A robot's torso needs one part that holds its electronics, so that they can be wired on a bench and put in as a unit; 11 a year. It hangs on two crossbars 200 mm apart in height, by M5 screws 50 mm to each side of the middle, in a room 260 mm wide that reaches from 160 below the lower bar to 320 above it. It carries a 170 mm square mini-ITX computer and a 140 × 84 controller board, both on M3 supports, and five boxes with an M4 ear reaching 10 beyond each end: a driver of 74 × 52, an amplifier of 70 × 50 and three converters of 58 × 42. Four M4 posts, to which the cables are laced, stand level with the bars, which have 6 mm holes for the ends of their studs. Seen from the units' side, three are at the lower bar, 64 to the left of the middle and 14 and 86 to the right, and one is at the upper bar, 14 to the right.

Everything mounts on one face, so a flat plate is enough: 5052-H32, cut by laser, then drilled and tapped. At 4 mm it holds more than five turns of M4, so the boxes and cable posts screw straight in. The M3 standoffs are pressed into holes of 5.4.

The layout sets the size. Driver and amplifier lie end to end with their ears, 94 + 90 = 184, which makes the plate 200 wide. From the bottom up come the three converters, stood on end; then driver and amplifier; the computer; and the controller. The gaps above the driver's row and above the computer fall on the crossbars, so the four M5 screws stay within reach when all the units are on. That makes 458 high, from 148 below the lower bar to 310 above it.

The M5 holes are 6, which takes up the frame's welding error. The upper bar is welded to the frame's posts 96 from the middle, and the plate reaches 100, so with straight edges it would ride on those two welds. A notch in each edge, 10 deep and 30 high, clears them: it leaves 6 beside the joint and 5 above and below the 20 mm bar, so the beads needn't be ground.

The part in FreeCAD (millimetres):

```python
"""Electronics tray, seen from the units' side: x runs from its middle to the robot's right, y up from the floor (the lower crossbar is at 500), and z = 0 lies on the crossbars."""

import math
import FreeCAD as App
import Part
from FreeCAD import Vector

SIDES = (1, -1)  # toward +x, then toward -x
CLEAR = {3: 3.4, 4: 4.5, 5: 5.5, 6: 6.6, 8: 9}  # clearance holes, ISO 273 medium


def corners(x, y, about=(0, 0)):
    return [(about[0] + i * x, about[1] + j * y) for i in SIDES for j in SIDES]


def paired(*spots):
    return [(s * x, y) for x, y in spots for s in SIDES]


def polar(r, angle):
    return (r * math.cos(math.radians(angle)), r * math.sin(math.radians(angle)))


def circle_of(d, count, first=0):
    return [polar(d / 2, first + 360 * k / count) for k in range(count)]


CROSS_Z = (500, 700)
RAIL_BOLT_X = 50
TRAY_SIZE = (200, 458, 4)
TRAY_Z = 581
WELD_NOTCH = (10, 30)  # depth and height; clears the welds at the upper crossbar's ends
LACING_X = ((64, -14, -86), (-14,))
COMPUTER_AT, COMPUTER_HOLES = (0, 600), [(-74.84, -78.65), (-51.98, 78.83), (80.1, -78.65), (80.1, 78.83)]  # mini-ITX, holes C, F, H and J
BOARD_AT = (0, 760)
BOARD_HOLES = corners(65, 37) + [(0, 37), (0, -37)]
DRIVER = (74, 52, 17)
AMPLIFIER = (70, 50, 22)
CONVERTER = (58, 42, 20)
EAR = 5
TRAY_UNITS = {"Shoulder driver": (DRIVER, (48, 464), 0), "Amplifier": (AMPLIFIER, (-50, 464), 0), "Computer converter": (CONVERTER, (-60, 396), 90),
              "Screen converter": (CONVERTER, (0, 396), 90), "Servo converter": (CONVERTER, (60, 396), 90)}  # size, place, turn


def holes(d, spots=((0, 0),)):
    return [Part.makeCylinder(d / 2, TRAY_SIZE[2], Vector(x, y, 0)) for x, y in spots]


def window(w, h, r, spots=((0, 0),)):
    block = Part.makeBox(w, h, TRAY_SIZE[2], Vector(-w / 2, -h / 2, 0))
    block = block.makeFillet(r, [e for e in block.Edges if e.BoundBox.ZLength > TRAY_SIZE[2] / 2])
    return [block.translated(Vector(x, y, 0)) for x, y in spots]


def ears(size, at=(0, 0), turn=0):
    return [(at[0] + u, at[1] + v) for u, v in circle_of(size[0] + 2 * EAR, 2, turn)]


TRAY_UNIT_SCREWS = [spot for unit in TRAY_UNITS.values() for spot in ears(*unit)]
TRAY_BOLTS = paired(*[(RAIL_BOLT_X, z) for z in CROSS_Z])
STANDOFFS = [(x + u, y + v) for (x, y), spots in ((COMPUTER_AT, COMPUTER_HOLES), (BOARD_AT, BOARD_HOLES)) for u, v in spots]
STANDOFF_D = 5.4
LACING_POSTS = [(-x, z) for row, z in zip(LACING_X, CROSS_Z) for x in row]

tray = window(*TRAY_SIZE[:2], 8, [(0, TRAY_Z)])[0]
cuts = window(2 * WELD_NOTCH[0], WELD_NOTCH[1], 3, paired((TRAY_SIZE[0] / 2, CROSS_Z[1])))
cuts += holes(CLEAR[5] + 0.5, TRAY_BOLTS)
cuts += holes(STANDOFF_D, STANDOFFS)
cuts += holes(4, TRAY_UNIT_SCREWS + LACING_POSTS)

result = tray.cut(cuts)
Part.show(result)
```
